This is the lid over a servo motor's encoder; it also carries the signal connector. It faces coolant splash and must come off in service without damage. Datum: its seat on the encoder's base, on the axis; z away from the motor, y up, in mm.

- Base: spigot 73.97 across and 5.5 long, with an O-ring; M4 threads on a 90 circle at 57° and every 90°. The base's own screws, with heads 7 across, stand on the same face, on a 91 circle at 40° and every 90°. They must stay within reach with the lid on.
- Inside: a board 64 across at z 17; wires reach z 28.3.
- Connector: points up, with its axis at z 20. Flange 22 square, four M2.5 screws on a 16 square, body 11.6 across and 6 deep below the flange, on a flat gasket.

10,000 a year.

A thin cup with a flange and a connector seat is a natural die casting. A380 takes the threads, and the outside is painted.

The cup is 79 mm across and 33 mm high, with a 2.5 mm back, which leaves about 2 mm behind the wires. It is bored to 74 mm, 6 mm deep, for the O-ring's spigot, so the flange meets the base before the spigot bottoms.

The flange is 84 mm square and 5 mm thick. Its corners are cut away round the base's screws by more than 1 mm, so the whole encoder can be unbolted with the lid on.

The connector needs a flat seat, which a round cup doesn't have. A turret rises from the cup to a milled face 42.5 mm above the axis, with a 12 mm hole and four M2.5 threads.

An O-ring holds a lid fast. A notch under the flange's lower edge, 12 mm wide and 1.2 mm high, takes a screwdriver.

CAD program (CadQuery, mm):

```python
"""Encoder cover."""

import math
import cadquery as cq

STOCK = 0.5  # on cast faces that are machined
DRAFT = 1  # outside of castings
CAST_R, ROOT_R = 1.5, 0.8
LEAD = 0.5  # lead-in chamfers
PITCH = {2.5: 0.45, 3: 0.5, 4: 0.7, 5: 0.8, 8: 1.25}
TAP_DRILL = {2.5: 2.05, 3: 2.5, 4: 3.3, 5: 4.2, 8: 6.8}
CLEARANCE = {2.5: 2.9, 3: 3.4, 4: 4.5, 5: 5.5, 8: 9}
SPIGOT_L = 5.5
COVER_CIRCLE, COVER_ANGLE = 90, 57
COVER_H = 33
COVER_W = 84
COVER_FLANGE_T = 5
CUP_D, CUP_R, CUP_WALL = 79, 3, 2.5
COVER_NOTCH, COVER_NOTCH_R = (30, 24.5), 5  # clears the base's screws
TURRET_W, TURRET_Y, TURRET_BLEND = 24, 42.5, 1.5
PRY_W, PRY_DEPTH, PRY_H = 12, 2.5, 1.2  # a notch underneath, for prising the cover off
COVER_BORE = 74
SIGNAL_AT = 20
SIGNAL_HOLES = 16
SIGNAL_HOLE = 12


def polar(diameter, angle):
    return diameter / 2 * math.cos(math.radians(angle)), diameter / 2 * math.sin(math.radians(angle))


def four(diameter, angle):
    return [polar(diameter, angle + 90 * k) for k in range(4)]


def square(pitch):
    return [(x * pitch / 2, y * pitch / 2) for x in (-1, 1) for y in (-1, 1)]


def slope(height, angle):
    """What a diameter loses over that height of draft."""
    return 2 * height * math.tan(math.radians(angle))


def revolved(points):
    """A half section revolved about Z, from (diameter, z) or (diameter, z, corner radius)."""
    half = cq.Sketch().polygon([(p[0] / 2, p[1]) for p in [*points, points[0]]])
    for d, z, radius in (p for p in points if len(p) == 3):
        half = half.reset().vertices(cq.selectors.NearestToPointSelector((d / 2, z, 0))).fillet(radius)
    return cq.Workplane("XZ").placeSketch(half.reset()).revolve(360, (0, 0, 0), (0, 1, 0))


def filled(contour):
    """The solid between a contour and the axis."""
    return revolved([(0, contour[0][1]), *contour, (0, contour[-1][1])])


def drill_depth(size, thread):
    return thread + 2 * PITCH[size]


def tapped(size, thread):
    """A blind hole down from z = 0, with the point of a carbide drill."""
    drill, depth = TAP_DRILL[size], drill_depth(size, thread)
    return revolved([
        (0, 0),
        (size, 0),
        (size, -thread),
        (drill, -thread),
        (drill, -depth),
        (0, -depth - drill / 2 * math.tan(math.radians(20))),
    ])


REGISTER_L = SPIGOT_L + LEAD

COVER_SCREWS = four(COVER_CIRCLE, COVER_ANGLE)  # tapped through the base, so that these screws also jack it off the motor
SIGNAL_SCREWS = [(x, SIGNAL_AT + z) for x, z in square(SIGNAL_HOLES)]
SIGNAL_THREAD = 4.6
COVER_REGISTER = [(COVER_BORE + 2 * LEAD, 0), (COVER_BORE, 1), (COVER_BORE, REGISTER_L)]


def cup_and_turret():
    """The receptacle's turret blends into the cup, and the cup's rounded edge runs on up its sides."""
    side, end = (TURRET_W + 1) / 2, TURRET_Y + 2 * CUP_R
    # centre of the blend, and where it meets the cup
    x = side + TURRET_BLEND
    y = math.sqrt((CUP_D / 2 + TURRET_BLEND) ** 2 - x**2)
    k = CUP_D / (CUP_D + 2 * TURRET_BLEND)
    return (
        cq.Workplane(origin=(0, 0, -STOCK))
        .moveTo(side, end)
        .lineTo(-side, end)
        .lineTo(-side, y)
        .tangentArcPoint((-x * k, y * k), relative=False)
        .threePointArc((0, -CUP_D / 2), (x * k, y * k))
        .tangentArcPoint((side, y), relative=False)
        .close()
        .extrude(COVER_H + STOCK, taper=DRAFT)
        .faces(">Z")
        .edges()
        .fillet(CUP_R)
    )


def flange_outline():
    x, y = COVER_NOTCH
    corner = [(COVER_W / 2, y), (x, y), (x, COVER_W / 2)]
    points = []
    for _ in range(4):
        points += corner
        corner = [(-b, a) for a, b in corner]
    return (
        cq.Sketch()
        .polygon([*points, points[0]])
        .vertices(">X or <X or >Y or <Y")
        .fillet(2 * CAST_R)
        .reset()
        .vertices(cq.selectors.BoxSelector((-x - 1, -x - 1, -1), (x + 1, x + 1, 1)))
        .fillet(COVER_NOTCH_R)
        .reset()
    )


def cover_casting():
    flange = (
        cq.Workplane(origin=(0, 0, -STOCK))
        .placeSketch(flange_outline())
        .extrude(COVER_FLANGE_T + STOCK, taper=2 * DRAFT)
    )
    foot = CUP_D + 2 * ROOT_R
    root = filled([
        (foot, COVER_FLANGE_T - 1),
        (foot, COVER_FLANGE_T),
        (CUP_D - 0.1, COVER_FLANGE_T, ROOT_R),
        (CUP_D - 0.6, COVER_FLANGE_T + 2),
    ])
    mouth = COVER_BORE - 1.6 * STOCK
    inside = filled([(mouth, -STOCK), (mouth - slope(COVER_H, 1.5 * DRAFT), COVER_H - CUP_WALL, CAST_R)])
    return flange.union(cup_and_turret()).union(root).cut(inside)


# machined underneath and on the turret
machined = cq.Workplane(origin=(0, TURRET_Y - COVER_W, 0)).box(
    2 * COVER_W, 2 * COVER_W, 2 * COVER_H, centered=(True, True, False)
)
cover = cover_casting().intersect(machined).cut(filled(COVER_REGISTER))

cover = cover.cut(cq.Workplane().pushPoints(COVER_SCREWS).circle(CLEARANCE[4] / 2).extrude(COVER_H))
cover = cover.cut(
    cq.Workplane(origin=(0, PRY_DEPTH - COVER_W / 2 - PRY_W / 4, 0)).slot2D(PRY_W, PRY_W / 2).extrude(PRY_H)
)
cover = cover.cut(
    cq.Workplane("XZ", origin=(0, TURRET_Y, SIGNAL_AT)).circle(SIGNAL_HOLE / 2).extrude(TURRET_W / 2)
)
signal_thread = tapped(2.5, SIGNAL_THREAD).rotate((0, 0, 0), (1, 0, 0), -90)
for x, z in SIGNAL_SCREWS:
    cover = cover.cut(signal_thread.translate((x, TURRET_Y, z)))

result = cover
```
